Forty times a year we need a piece that joins a humanoid's hollow forearm cone to the drive that twists it. Datum is the drive's output face, with a 14 mm pilot, 2 mm high, and six M3 threads on a 26 mm circle. The cone is 47 mm outside and 41 mm inside at its mouth, which lies 3 mm from the face. It has six holes for M2.5 screws round its wall, 9 mm from the face, midway between the M3 threads. The drive gives 24 N m at peak, and the arm carries 2 kg at 142 mm from the face.

The output's screws must be driven before the cone goes on, and the cone must then be fixed from outside. A turned plug does both. Its 40.96 mm spigot slides into the cone, and a 47 mm flange, 3 mm thick, fills the gap to the drive flush with the cone's outside.

Six M3 screws go in axially, with their heads in deep counterbores. Six M2.5 threads run in radially between them, with about 3 mm of metal left to the counterbores. At 24 N m each radial screw carries 24 / (6 × 0.0205) = 195 N, which is little for an M2.5.

The spigot ends 14 mm from the face, which gives the cone 11 mm of guidance against the 2.8 N m of the payload. It is made from 7075 bar, bored 14.04 mm on the pilot.

CAD program (build123d, mm):

```python
"""Cone hub. Origin: the twist unit's output."""

import math
from collections import namedtuple
from dataclasses import dataclass
from build123d import *

SLIP = 0.04
LEAD = 0.3  # lead-in chamfer
PITCH = {2: 0.4, 2.5: 0.45, 3: 0.5, 4: 0.7, 5: 0.8, 6: 1, 8: 1.25, 10: 1.5}
CLEAR = {2: 2.4, 2.5: 2.9, 3: 3.4, 4: 4.5, 5: 5.5}
COUNTERBORE = {2: 4.3, 2.5: 5.1, 3: 6.2, 4: 7.6, 5: 9.2}
SUNK = 2.24  # ISO 10642 head, in diameters
BEARINGS = {"6701": (12, 18, 4), "6702": (15, 21, 4), "6704": (20, 27, 4), "6804": (20, 32, 7), "6806": (30, 42, 7)}
ADD = Mode.ADD
CUT = Mode.SUBTRACT
OUT = (1, 0, 0)
BACK = (0, 1, 0)


@dataclass(frozen=True)
class Drive:
    """One size of joint unit. Its origin is the output face."""
    name: str
    od: float
    gear: int  # strain wave frame size, 100 to 1
    proud: float  # output face ahead of the bearing's outer ring
    ring: float
    spline: float
    out_d: float
    hub: float  # pilot on the output face
    out_pcd: float
    out_m: float
    out_holes: int
    tie_pcd: float
    tie_m: float
    ties: int
    tie_seat: float
    stator: float
    gap_d: float
    rotor_bore: float
    stack: float
    wind: float
    bearing: str
    idler: str
    tube: float
    seat: float  # bore for the cover
    ledge: float  # bore between the two lugs that carry the board
    board_pcd: float
    motor: float  # N m all day
    rated: float
    peak: float
    speed: int  # degrees a second, at the reducer's highest input speed
    dowel: float = 0  # two of the output's holes take dowels of this size
    brake: float = 0  # its length
    like: "Drive | None" = None  # the size whose motor, shaft, end cap and board it has behind a stronger output bearing

    core = property(lambda s: s.like or s)
    pitch_d = property(lambda s: round(s.gear * 2.54, 1))
    journal = property(lambda s: BEARINGS[s.bearing][0])
    nose = property(lambda s: s.journal - 1)
    shoulder = property(lambda s: s.proud + s.ring + s.spline)
    seal = property(lambda s: s.proud + s.ring - 2)  # the wave generator's front, with the inner seal in it
    seal_w = property(lambda s: 2 if s.tube < 10 else 3)
    stack_from = property(lambda s: s.shoulder + 3 + s.wind)
    web = property(lambda s: s.stack_from + s.stack + s.wind + 1)
    split = property(lambda s: s.web + 1.5)  # housing meets end cap
    encoder = property(lambda s: s.web + 1.1 + s.brake)  # the shoulder that the motor's encoder ring is screwed against
    board = property(lambda s: s.encoder + TRACKS + SENSOR_GAP + SENSOR_H)
    length = property(lambda s: s.web + 14 + s.brake)
    port = property(lambda s: {"6701": 9, "6704": 16, "6804": 16, "6806": 24}[s.idler])  # the cover's cable way
    journal_h = property(lambda s: BEARINGS[s.idler][2] + 1)  # the cover's
    eye = property(lambda s: s.tube - 2)  # the tube's cable way
    tube_seat = property(lambda s: s.tube + 0.2)
    floor = property(lambda s: s.board - UNDER_BOARD)
    lead_r = property(lambda s: LEAD_WAYS[s.name][0])


S = Drive("S", 48, 14, 1, 9, 6, 34, 14, 26, 3, 6, 43, 2.5, 4, 4, 38, 25, 17, 8, 3, "6701", "6701", 7, 38, 25, 31, 0.12, 7.8, 24, 480)
L = Drive("L", 100, 32, 6, 14, 9, 74, 30, 56, 5, 12, 92, 4, 8, 15, 84, 62, 51, 20, 4.5, "6702", "6806", 10, 66, 52, 58, 2, 137, 450, 240, 8, 11)
TRACKS = 5.1
SENSOR_H, SENSOR_GAP = 0.9, 0.7  # the gap strays by 0.3 at most
UNDER_BOARD = 5.3
LEAD_WAYS = {"S": (15.5, 3.2), "M": (21, 4.2), "K": (25.5, 5.2), "L": (29.5, 5.2)}  # motor leads pass the end cap: radius, hole
Bolts = namedtuple("Bolts", "spots m grip length head")  # spots lie on the joint face, z toward the heads


def at(point, way, x=None):
    """A frame at a point whose z axis points that way."""
    return Location(Plane(point, x_dir=x or (BACK if abs(way[0]) > 0.9 else OUT), z_dir=way))


def circle_of(frame, pcd, count, start=0):
    return [frame * Rot(0, 0, start + 360 * k / count) * Pos(pcd / 2, 0, 0) for k in range(count)]


def sketched(arcs):
    """A closed sketch from its corners' arcs (start, middle, end), joined by lines."""
    with BuildSketch() as sketch:
        with BuildLine():
            for (a, m, b), (c, _, _) in zip(arcs, arcs[1:] + arcs[:1]):
                if (a - b).length > 1e-6:
                    ThreePointArc(a, m, b)
                if (b - c).length > 1e-6:
                    Line(b, c)
        make_face()
    return sketch.sketch


def outline(*corners):
    """A sketch through corners (u, v) or (u, v, fillet radius)."""
    points, arcs = [Vector(*c[:2]) for c in corners], []
    for k, corner in enumerate(corners):
        p, r = points[k], corner[2] if len(corner) > 2 else 0
        a, b = (points[k - 1] - p).normalized(), (points[(k + 1) % len(points)] - p).normalized()
        half = math.acos(max(-1, min(1, a.dot(b)))) / 2
        run = r / math.tan(half)
        arcs.append((p + a * run, p + (a + b).normalized() * (r / math.sin(half) - r) if r else p, p + b * run))
    return sketched(arcs)


def turn(profile, frames=(Location(),), mode=ADD):
    """Revolves a profile of (radius, z) or (radius, z, fillet) about the z axis of each frame."""
    with BuildPart() as round_body:
        revolve(Plane.XZ * outline(*profile), Axis.Z)
    add([frame * round_body.part for frame in frames], mode=mode)


def bore(frames, d, a, b, mode=CUT):
    turn([(0, a), (d / 2, a), (d / 2, b), (0, b)], frames, mode)


def clearance(bolts, top=None):
    """Clearance holes; a countersink or counterbore runs from the head's seat up to top."""
    r, grip = CLEAR[bolts.m] / 2, bolts.grip
    wide = SUNK * bolts.m / 2 if bolts.head == "sunk" else COUNTERBORE[bolts.m] / 2
    seat = [(r, grip - wide + r), (wide, grip)] if bolts.head == "sunk" else [(r, grip), (wide, grip)] if top else [(r, grip)]
    turn([(0, 0), (r, 0), *seat, *([(wide, top)] if top else []), (0, top or grip)], bolts.spots, CUT)


def tapped(bolts, through=None):
    """Tapped holes: through that thickness, or blind with room under the screw and the tap."""
    r, pitch = bolts.m / 2, PITCH[bolts.m]
    if through:
        return bore(bolts.spots, bolts.m, 0, -through)
    depth, core = bolts.length - bolts.grip + 1.5 * pitch, r - pitch / 2
    turn([(0, 0), (r, 0), (r, -depth), (core, -depth), (core, -depth - 2 * pitch), (0, -depth - 2 * pitch - 0.6 * core)], bolts.spots, CUT)


def out_spots(drive, frame):
    """The output ring's tapped holes."""
    return [spot for k, spot in enumerate(circle_of(frame, drive.out_pcd, drive.out_holes)) if not drive.dowel or k % (drive.out_holes // 2)]


def out_bolts(drive, frame, thick, count=6):
    """Screws through a link of that thickness into the output ring."""
    if drive.dowel:
        return Bolts(out_spots(drive, frame), drive.out_m, thick, 16 if drive is L or thick > 7 else 12, "sunk")
    return Bolts(circle_of(frame, drive.out_pcd, count), 3, 3, 8, "cap")


CONE_HUB_D = 41
CONE_HUB_H = 14
CONE_D = 47
CONE_BOLTS = Bolts([Rot(0, 0, 30 + 60 * k) * at((CONE_HUB_D / 2, 0, 9), OUT) for k in range(6)], 2.5, (CONE_D - CONE_HUB_D) / 2, 8, "button")

r = (CONE_HUB_D - SLIP) / 2
with BuildPart() as hub:
    turn([(S.hub / 2 + SLIP / 2, LEAD), (S.hub / 2 + LEAD, 0), (CONE_D / 2, 0), (CONE_D / 2, 3), (r, 3), (r, CONE_HUB_H - 0.5), (r - 0.5, CONE_HUB_H), (S.hub / 2 + SLIP / 2, CONE_HUB_H)])
    clearance(out_bolts(S, Location(), 6), CONE_HUB_H)
    tapped(CONE_BOLTS)

result = hub.part
```
